The servo in the right wing of a belly-landing model aircraft lies in an open box under the wing, and its arm sticks out below. Close the box and shield the arm from grass and stubble.

Datum: the point of the wing's underside below the arm's pivot; "aft" is square to the hinge line. The box's recess reaches 34 mm inboard, 11 outboard, 29 forward and 19 aft, with a foam rim to rest on. The arm's end hangs 8.2 mm below the surface and swings 11 mm forward and 10 aft. The wire through it reaches 4 mm to either side and 5 mm further forward, then leaves aft, 3.2 mm inboard of the arm. Nothing may rub.

Air comes from ahead and 22° outboard of your forward direction. The cover must peel off for servo repairs. One per aircraft, 3,000 a year.

A thin shell that is dragged over stubble should dent and spring back, so this is 1 mm polycarbonate sheet, thermoformed.

A flat plate, 43 × 46 mm, lies in the recess with 1 mm of room all round. Double-sided tape on the rim holds it and lets it peel off.

Over the arm rises a blister 16.5 mm wide and 11 mm high. Inside it is 10 mm deep, which leaves 1.8 mm below the arm's end, and 14.5 mm wide for a wire that takes 8. Its section swells toward a square, because the wire needs room near the corners too. The rounded nose begins 24 mm ahead of the pivot, so the wire's front end stays clear at full swing.

The blister is turned 9° toward the airflow. That also carries its rear end 2.9 mm inboard, in line with the rod. The rear is open across the whole blister and lets the rod move freely.

The model, in CadQuery:

```python
"""Right servo cover."""

import math
import cadquery as cq

COVER_X = (-33, 10)
COVER_Y = (-28, 18)
COVER_T = 1
BLISTER_W, BLISTER_H, BLISTER_FULLNESS = 16.5, 11, 2.5  # to clear the Z-bend
BLISTER_NOSE, BLISTER_SKEW = 25, 9


def sin(angle):
    return math.sin(math.radians(angle))


def cos(angle):
    return math.cos(math.radians(angle))


def tan(angle):
    return math.tan(math.radians(angle))


def squarish(angle, fullness):
    """A point of a unit circle that swells toward a square."""
    r = (abs(cos(angle)) ** fullness + abs(sin(angle)) ** fullness) ** (-1 / fullness)
    return r * cos(angle), r * sin(angle)


def closed(points, parameters):
    """A spline through the points, shut by a straight line."""
    points = [cq.Vector(*p) for p in points]
    return cq.Wire.assembleEdges([cq.Edge.makeSpline(points, parameters=parameters),
                                  cq.Edge.makeLine(points[-1], points[0])])


def block(xs, ys, zs):
    """A box between limits."""
    return (cq.Workplane("XY", origin=(xs[0], ys[0], zs[0]))
            .box(xs[1] - xs[0], ys[1] - ys[0], zs[1] - zs[0], centered=False))


def blister(grow, rear):
    """The bulge over the servo's arm, down from z = 0 and turned toward the airflow."""
    wires = []
    for k in range(9):
        full = sin(12 + 78 * k / 8)
        wires.append((-BLISTER_NOSE * cos(12 + 78 * k / 8) - 0.85 * grow * (1 - full), full))
    wires += [(rear * k / 4, 1) for k in range(1, 5)]
    shape = [squarish(angle, BLISTER_FULLNESS) for angle in range(-20, 201, 20)]
    return cq.Workplane(obj=cq.Solid.makeLoft([
        closed([((BLISTER_W / 2 * f + grow) * u - y * tan(BLISTER_SKEW), y, -(BLISTER_H * f + grow) * v) for u, v in shape],
               list(range(len(shape)))) for y, f in wires]))


def make_left_servo_cover():
    return (block(COVER_X, (COVER_Y[0], COVER_Y[1] + 2), (-COVER_T, 0))
            .union(blister(0, COVER_Y[1] + 5))
            .cut(blister(-COVER_T, COVER_Y[1] + 5))
            .intersect(block(COVER_X, COVER_Y, (-2 * BLISTER_H, 0))))


left = make_left_servo_cover()

result = left.mirror("YZ")
```
